- Magnetises one pole of a two-phase stepping motor. Four coils in series make a phase, wound from one unbroken wire whose two ends go to the connector's board.
- The pole is 4.5 mm wide and 22 mm long. Its liner, with play and taper, adds 0.83 mm a side, and its ends are covered 0.6 mm thick.
- From the motor's axis, the turns may lie between 14.8 and 18.1 mm. The next poles stand 45° away, and neighbouring coils must stay 0.8 mm apart. The slots between the poles open inward by 1.55 mm.
- Beyond each end of the stack there is 3.8 mm for the coil.
- Both wire ends must leave toward the rear.
- At least 55 ampere-turns at 1.2 A. At 1.5 A the eight coils together may lose 11.4 W cold.
- Winding temperature up to 120 °C.
- 200,000 a year of this winding direction.

Ampere-turns and loss pull against each other, and the wedge between the poles limits both. I choose 52 turns of 0.35 mm enamelled copper: 62 ampere-turns at 1.2 A. A mean turn is 67 mm, so a coil has 3.5 m of wire and 0.635 Ω, and eight of them lose 8 × 1.5² × 0.635 = 11.4 W.

A needle winds it directly on the pole, since a finished coil could not pass the narrow slot opening. The turns lie six or seven side by side in eight layers. In the slots each layer rests in the grooves of the last and adds only 0.346 mm; over the pole's ends the wires cross, so a layer adds a full 0.4 mm. The coil then ends 3.8 mm beyond the stack and stays about 1 mm from its neighbour.

The start lead lies one lane inward of the turns, out of their way, and both ends are drawn to 2.8 mm behind the stack. The wire isn't cut there: it runs on to the phase's next coil or to the board.

CAD program (build123d, mm):

```python
"""Coil. The origin lies halfway along the stack, on the pole's middle line and 15.47 from the motor's axis, at the first turn; X runs outward, Z toward the rear."""

import functools
import math
from build123d import *

SHEET = 0.5
STATOR_SHEETS = 44  # the die gauges the strip and adds or drops a sheet, which holds the stack within 0.25
STACK_L = STATOR_SHEETS * SHEET
POLE_W = 4.5
LINER = 0.68
LINER_PLAY = 0.05
SADDLE_H = 0.6
WIRE_D = 0.35  # bought enamelled, class 155; the enamel is not drawn
WIRE_OD = 0.4  # over the enamel
TURNS = 52
LANES = 7  # side by side between the flange and the rim; each layer lies in the grooves of the last
LAYER_PITCH = round(WIRE_OD * math.cos(math.radians(30)), 3)  # in the slots; over the pole's ends the layers cross, a whole wire apart
COIL_STAND = LINER_PLAY + LINER + 0.1 + WIRE_OD / 2  # from the iron to the nearest wire's middle, over the liner's draft
COIL_HALF_W = POLE_W / 2 + COIL_STAND
COIL_HALF_L = STACK_L / 2 + SADDLE_H + WIRE_OD / 2
START_HALF_W = COIL_HALF_W + 0.9  # the start lead lies on the shoe's back, one lane inward of the turns
COIL_BEND = 0.75
COIL_BLEND = 0.04
CLIMB_OUT = 0.1  # of a lane; a turn that climbs to the next layer leans toward the flange or the rim
LEAD_H = 2.8  # the leads are drawn this far behind the stack; the wire runs on


def coil_passes():
    """Lane, place across the pole and layer of each pass through a slot: half a lane on from the last, and a layer up at the flange and the rim."""
    passes, per_layer = [(-1, START_HALF_W, 0)], 2 * LANES - 1
    for k in range(2 * TURNS - 1):
        layer, step = divmod(k, per_layer)
        passes.append(((per_layer - 1 - step if layer % 2 else step) / 2, (1 if k % 2 else -1) * (COIL_HALF_W + layer * LAYER_PITCH), layer))
    return passes


def coil_legs():
    """The start lead's tip, then each straight leg as the corner where it ends and that corner's radius. X runs along the pole, Z along the shaft."""
    passes, rear = coil_passes(), STACK_L / 2 + LEAD_H
    legs = [(-WIRE_OD, START_HALF_W, rear, 0)]
    for (lane, y, layer), (next_lane, next_y, next_layer) in zip(passes, passes[1:]):
        z = math.copysign(COIL_HALF_L + (layer + next_layer) / 2 * WIRE_OD, -y)
        over = (lane + next_lane) / 2 if lane >= 0 else lane
        if layer != next_layer:
            over += CLIMB_OUT if lane else -CLIMB_OUT
        legs += [(lane * WIRE_OD, y, z, COIL_BEND + layer * LAYER_PITCH), (over * WIRE_OD, next_y, z, COIL_BEND + next_layer * LAYER_PITCH)]
    return legs + [(next_lane * WIRE_OD, next_y, rear, 0)]


def coil_path():
    """Straight legs and quarter turns; each quarter turn slants over to the next leg's lane, between two short blends."""
    tip, *legs = coil_legs()
    edges, last = [], Vector(tip[:3])
    for (x, y, z, radius), (next_x, next_y, next_z, _) in zip(legs, legs[1:]):
        corner, step = Vector(x, y, z), Vector(next_x - x, 0, 0)
        way_in, way_out = (corner - last).normalized(), Vector(0, next_y - y, next_z - z).normalized()
        start, end = corner - way_in * radius, corner + way_out * radius + step
        first, second = start + way_in * COIL_BLEND, end - way_out * COIL_BLEND
        # the blends turn the wire into the slant, and two equal arcs join them
        turn, slant = 2 * math.atan(COIL_BLEND / radius), step / (radius * math.pi / 2 - 4 * COIL_BLEND)
        way_a, way_b = ((p * math.cos(turn) + q * math.sin(turn) + slant).normalized() for p, q in ((way_in, way_out), (way_out, way_in)))
        a, b = first + way_a * COIL_BLEND, second - way_b * COIL_BLEND
        chord, both = b - a, way_a + way_b
        tangent = chord.dot(chord) / (chord.dot(both) + math.sqrt(chord.dot(both) ** 2 + (4 - both.dot(both)) * chord.dot(chord)))
        near, far = a + way_a * tangent, b - way_b * tangent
        middle = (near + far) / 2
        arcs = [(start, way_in, a), (a, way_a, middle), (middle, far - near, b), (b, way_b, end)]
        edges += [Edge.make_line(last, start), *[Edge.make_tangent_arc(*arc) for arc in arcs]]
        last = end
    return Wire([*edges, Edge.make_line(last, legs[-1][:3])])


@functools.cache
def winding():
    path = coil_path()
    with BuildPart() as coil:
        with BuildSketch(Plane(path @ 0, z_dir=path % 0)):
            Circle(WIRE_D / 2)
        sweep(path=path)
    return coil.part


with BuildPart() as coil:
    add(winding())

result = coil.part
```
